The last link of a robot arm joins its final drive to the tool, and 200 are needed a year for dry rooms. Taking the tool face as datum, that face follows ISO 9409-1-50-4-M6 (four M6 on 50 mm, a 6 mm dowel, 31.5 mm recess, 63 mm rim); the drive's output, 77.98 mm across, enters from behind between 55 and 38 mm, with four radial M3 threads at 43.5 mm and two 6 mm round keys, 8 mm long and 2 mm proud, on a 76 mm circle, and its board and wires need a space 60 mm across up to 15 mm from the face. A side handle is held by two M3 screws 24 mm behind the face, 40° to either side of its lead, and an M8 x 1 socket sits opposite the lead, 19 mm behind the face; the joint's brake slips at 40 N m.

Nearly every face is round and shares one axis, so I turn this from 6061-T6, then drill it and mill the two keyways.

It is a cup, 88 mm outside and 54.5 mm long. The drive's seat is bored to 78 mm, and beyond it the bore is 74 mm, which leaves a 7 mm wall. That is enough thread for the handle's M3 screws and the M8 x 1 socket. A 10 mm hole between the handle's screws passes its lead.

At 40 N m each key presses with 40 / (2 × 0.038) = 526 N on 2 × 8 mm, or 33 MPa.

Under the tool face the floor is 10 mm thick, so the M6 threads go right through and engage over their full depth. The dowel hole is reamed 0.02 mm under size to hold its pin. The 63 mm rim stands 6 mm proud of the shoulder.

The part in build123d (millimetres):

```python
"""Flange body. z runs along the joint's axis: the tool face lies at z = 107 and looks toward +z, and the open back is at z = 52.5."""

from collections import namedtuple
from math import cos, radians, sin
from types import SimpleNamespace
from build123d import *

FLANGE = 107
FLANGE_SEAM = 52
GAP = 0.5
LEAD = 0.5
PRESS = 0.02
HAND_THREAD = 8
HAND_PITCH = 1
TOOL_RIM, TOOL_PILOT, TOOL_PCD, TOOL_PIN, TOOL_STEP, FLANGE_FLOOR = 63, 31.5, 50, 6, 6, 10  # ISO 9409-1-50-4-M6
HANDLE_Z = 83
HANDLE_TURN = 45
HANDLE_SCREW_ANGLE = 40
SMALL = SimpleNamespace(
    name="Small", core="Small", frame="Small", longer=0, shell=88, rim=78, throat=74, seat=17, screw_z=11.5, radial=(3, 10), rim_bore=64,
    screws=(55, 125, 235, 305), keys=(270, 340), key=(6, 8),
    roller=(30, 70, 12), race=48, bolts=range(0, 360, 60), ring_pcd=57, ring_screw=(3, 30), race_pcd=40, race_screw=(3, 10),
    hub_pcd=22, hub_screw=(3, 25), dowel_pcd=23, dowel=(3, 12), hub_d=28, hub_top=12, spoke=5, spoke_end=22,
    body=64, spigot=48, cup=43, cup_boss=(36, 5.5), spline=(-23, -17), wave=7,
    ball=(17, 26, 5), ball_name="6803", preload=40, wall=(-29, -26), stator=50, stack=(-43, -35), stator_bore=31, winding=4.5, back=-53,
    bolt_r=22, disc=(30, 0.5, 0.65), disc_free=1, disc_force=110,  # the brake slips at 0.4 N m on the motor shaft, which is 40 N m behind the 100:1 gear
    torque=12, peak=30, speed=180, gear="size 17", gear_grams=(50, 35, 35), motor="50 x 8, 48 V, 0.27 N m", motor_grams=(85, 25),
    roller_grams=(100, 165), scale_grams=13, windows=(8, 38, range(-80, 121, 40)))
KEY_SINK = 1
TUBE_BORE = 10
TRIPOD = 6.35
PITCH = {2: 0.4, 2.5: 0.45, 3: 0.5, 4: 0.7, 5: 0.8, 6: 1, TRIPOD: 1.27, 8: 1.25, 12: 1, 20: 1.5}
CLEAR = {2: 2.4, 2.5: 2.9, 3: 3.4, 4: 4.5, 5: 5.5, 6: 6.6, 8: 9}
SUNK = 0.4  # screw heads lie this far under the face
Holes = namedtuple("Holes", "places d depth kind sink counter fine", defaults=("drill", 0, None, None))
FLIP = Rot(180, 0, 0)


def polar(r, angle):
    return r * cos(radians(angle)), r * sin(radians(angle))


def circle_of(pcd, z, angles, down=False):
    """Places on a bolt circle."""
    return [Pos(*polar(pcd / 2, a), z) * Rot(180 * down, 0, 0) for a in angles]


def radial(d, z, angles=(45, 135, 225, 315)):
    """Places round a barrel, looking outward."""
    return [Rot(0, 0, a) * Pos(d / 2, 0, z) * Rot(0, 90, 0) for a in angles]


def countersunk(places, m, depth, proud=0):
    """Holes for ISO 10642 heads; the cone runs on by proud, through a cast or curved skin."""
    return Holes([p * Pos(0, 0, proud) for p in places], CLEAR[m], depth + proud, sink=2.24 * m + 2 * (SUNK + proud))


def half_section(points):
    """The sketch of a round piece, from (diameter, z) points."""
    with BuildSketch(Plane.XZ) as sketch:
        with BuildLine():
            Polyline([(d / 2, z) for d, z in points], close=True)
        make_face()
    return sketch.sketch


def steps(start, *lands, inside=False, lead=LEAD):
    """The (diameter, z) line of a stepped shaft or bore from (diameter, up to z) lands, with a lead-in on each open edge."""
    line, way = [], -1 if inside else 1
    for k, (d, end) in enumerate(lands):
        rises = [way * (d - lands[i][0]) / 2 if 0 <= i < len(lands) else 2 * lead for i in (k - 1, k + 1)]
        low, high = (min(lead, max(rise, 0) * 0.6) for rise in rises)
        line += [(d - 2 * way * low, start), (d, start + low)] if low else [(d, start)]
        line += [(d, end - high), (d - 2 * way * high, end)] if high else [(d, end)]
        start = end
    return line


def turned(outside, inside=None):
    """The half section between an outside and an inside line."""
    return half_section(outside + (inside or [(0, outside[0][1]), (0, outside[-1][1])])[::-1])


def drill(*patterns):
    """Cuts hole patterns in the piece being built. Under a thread the tap drill runs on by three pitches."""
    for h in patterns:
        line = [(h.d, 0)]
        if h.sink:
            line = [(h.sink + 2, h.sink / 2), (h.sink + 2, 1), (h.d, (h.d - h.sink) / 2)]
        if h.counter:
            line = [(h.counter[0], 0), (h.counter[0], -h.counter[1]), (h.d, -h.counter[1])]
        line.append((h.d, -h.depth))
        if h.kind == "tap":
            pitch = h.fine or PITCH[h.d]
            line += [(h.d - pitch, -h.depth), (h.d - pitch, -h.depth - 3 * pitch)]
        cutter = revolve(turned(line), Axis.Z, mode=Mode.PRIVATE)
        with Locations(*h.places):
            add(cutter, mode=Mode.SUBTRACT, clean=False)


Port = namedtuple("Port", "at size")
FLANGE_PORT = Port(Pos(0, 0, FLANGE_SEAM) * FLIP, SMALL)


def port_screws(port):
    return [port.at * p for p in radial(port.size.shell, -port.size.screw_z, port.size.screws)]


def keys(s, z):
    """Two round keys carry the torque from a drive to its link, and let it go in one way only."""
    return circle_of(s.rim - 2 * KEY_SINK, z, s.keys)


def keyways(port):
    s = port.size
    return Holes([port.at * p for p in keys(s, -GAP)], s.key[0] + PRESS, s.seat - GAP, "keyway", sink=s.key[0] + 2 * LEAD)


def port_holes(port):
    return countersunk(port_screws(port), port.size.radial[0], 7, proud=1)


def flange_profile():
    face, shoulder = FLANGE_SEAM + GAP, FLANGE - TOOL_STEP
    outside = [(SMALL.shell - 1, face), (SMALL.shell, face + LEAD), (SMALL.shell, shoulder - 3), (SMALL.shell - 6, shoulder),
               (TOOL_RIM, shoulder), (TOOL_RIM, FLANGE - LEAD), (TOOL_RIM - 1, FLANGE)]
    return outside, steps(face, (SMALL.rim, FLANGE_SEAM + SMALL.seat), (SMALL.throat, FLANGE - FLANGE_FLOOR), (TOOL_PCD - 10, shoulder),
                          (TOOL_PILOT, FLANGE), inside=True)


def tool_bolts(z):
    return circle_of(TOOL_PCD, z, (45, 135, 225, 315))


def flange_face_holes():
    return [Holes(tool_bolts(FLANGE), 6, FLANGE_FLOOR + 2, "tap"), Holes(circle_of(TOOL_PCD, FLANGE, [0]), TOOL_PIN - PRESS, FLANGE_FLOOR, "ream")]


def flange_side_holes():
    handle = radial(SMALL.shell, HANDLE_Z, (HANDLE_TURN - HANDLE_SCREW_ANGLE, HANDLE_TURN + HANDLE_SCREW_ANGLE))
    return [port_holes(FLANGE_PORT), Holes(handle, 3, 9, "tap"), Holes(radial(SMALL.shell, HANDLE_Z, [HANDLE_TURN]), TUBE_BORE, 9),
            Holes(radial(SMALL.shell, HANDLE_Z + 5, [HANDLE_TURN + 180]), HAND_THREAD, 10, "tap", fine=HAND_PITCH)]


with BuildPart() as body:
    revolve(turned(*flange_profile()), Axis.Z)
    drill(*flange_face_holes(), keyways(FLANGE_PORT), *flange_side_holes())

result = body.part
```
